- Lies between a robot's battery and its steel tray, keeps the battery from sliding and rattling, and protects its case from screw heads.
- Datum: the middle of the battery, on the tray's floor.
- Tray: 262 mm wide inside, with a wall at the front and open at the rear, where the battery slides in. The pad is glued to its floor, so that the battery can't drag it along.
- Battery: 260 × 150 mm, 11.5 kg, with a 1 mm chamfer round its foot.
- Four screw heads stand on the floor, 7.6 mm across and 2.2 mm high, at x ±60 and y +25 and −30 mm.
- The battery may stand at most 4 mm above the floor.
- Indoor use; 300 a year.

Grip and a soft bed both point to rubber sheet. Its thickness follows from two limits: more than the 2.2 mm screw heads and no more than 4 mm. At 3 mm the battery clears the heads by 0.8 mm.

The pad is 256 × 88 mm with 6 mm corners, which leaves 3 mm to each side wall. It needn't cover the battery's full depth, as 113 N on about 22,000 mm² is only 5 kPa.

Four 12 mm holes clear the heads by 2.2 mm all round, enough for hand placing. The outline is laser-cut, so 300 a year need no cutting die.

The model, in CadQuery:

```python
"""Battery pad."""

import cadquery as cq

TRAY_SCREWS = [(60, 170), (60, 115)]
BATTERY_Y = 145
PAD = (256, 88)
PAD_T = 3


def both(*points):
    """Each point on the left and on the right."""
    return [(side * p[0], *p[1:]) for p in points for side in (1, -1)]


pad = cq.Workplane("XY").rect(*PAD).extrude(PAD_T).edges("|Z").fillet(6)
holes = (
    cq.Workplane("XY")
    .pushPoints([(x, y - BATTERY_Y) for x, y in both(*TRAY_SCREWS)])
    .circle(12 / 2)
    .extrude(PAD_T)
)

result = pad.cut(holes)
```
